We need a closure for the far side of a robot's wrist. A shaft passes through the aluminium wrist housing there and ends in a lock nut, inside a 90 mm bore.

Datum: the machined face round that bore, which is 132 mm across. The shaft's end lies 3.5 mm below the face and doesn't turn against the housing. Eight M6 threads lie on a 110 mm circle, the first at 22.5° from level.

The closure keeps dust and water off the nut, and comes off when the nut has to be reached. It carries no load, but cables loop past outside, so nothing may stand out that could catch them. The hall is dusty, 0 to 40 °C. Each robot has one, which makes 200 a year.

A plain turned disc closes the bore. It is C45, 128 mm across and 10 mm thick, so it stays 2 mm inside the edge of the housing's face.

A spigot of 89.96 mm centres it in the 90 mm bore. The spigot is only 2 mm long, because the shaft's end is 3.5 mm down; 1.5 mm stays free and the disc needs no recess.

The thickness comes from the screws. Their heads are sunk 6.5 mm, so that 6 mm heads lie below the surface and can't catch a cable. That leaves 3.5 mm under each head, which is plenty for a closure without load. An M6 × 16 screw then reaches 12.5 mm into the aluminium. The outer edge has a 1.2 mm chamfer for the same cables.

The joint is sealed with liquid gasket, so there is no groove for a ring. The cap is blackened.

CAD program (FreeCAD, mm):

```python
"""Wrist cap."""

import math
import FreeCAD as App
import Part
from FreeCAD import Vector

PLAY = 0.02  # off the radius of a shaft in an H7 bore
CLEARANCE = {4: 4.5, 5: 5.5, 6: 6.6, 8: 9, 10: 11, 12: 13.5, 16: 17.5, 20: 22}
COUNTERBORE = {6: 11, 8: 14, 10: 17.5, 12: 20, 16: 27}
CAP_THICK = 10
WRIST_BOSS = 66


def polar(radius, angle):
    return radius * math.cos(math.radians(angle)), radius * math.sin(math.radians(angle))


def ring(radius, count, z=0, start=0):
    return [Vector(*polar(radius, start + 360 * k / count), z) for k in range(count)]


WRIST_CAP_SCREWS = ring(55, 8, CAP_THICK - 6.5, 180 / 8)


def spun(points):
    corners = [Vector(r, 0, z) for r, z in points]
    face = Part.Face(Part.makePolygon(corners + corners[:1]))
    return face.revolve(Vector(0, 0, 0), Vector(0, 0, 1), 360)


def drill(body, screws, d):
    """Drills and counterbores the body; the screws are given by their head faces."""
    tools = []
    for p in screws:
        tools.append(Part.makeCylinder(CLEARANCE[d] / 2, CAP_THICK + 1, Vector(p.x, p.y, -1)))
        tools.append(Part.makeCylinder(COUNTERBORE[d] / 2, CAP_THICK - p.z + 1, p))
    return body.cut(tools)


def cap(radius, spigot, screws):
    """It goes on with liquid gasket, over the lock nut; z = 0 lies on the housing's face, and the spigot points to -z."""
    r = spigot - PLAY
    body = spun([
        (0, -2),
        (r - 0.4, -2),
        (r, -2 + 0.4),
        (r, 0),
        (radius - 0.3, 0),
        (radius, 0.3),
        (radius, CAP_THICK - 1.2),
        (radius - 1.2, CAP_THICK),
        (0, CAP_THICK),
    ])
    return drill(body, screws, 6)


WRIST_CAP = cap(WRIST_BOSS - 2, 45, WRIST_CAP_SCREWS)

result = WRIST_CAP
Part.show(result)
```
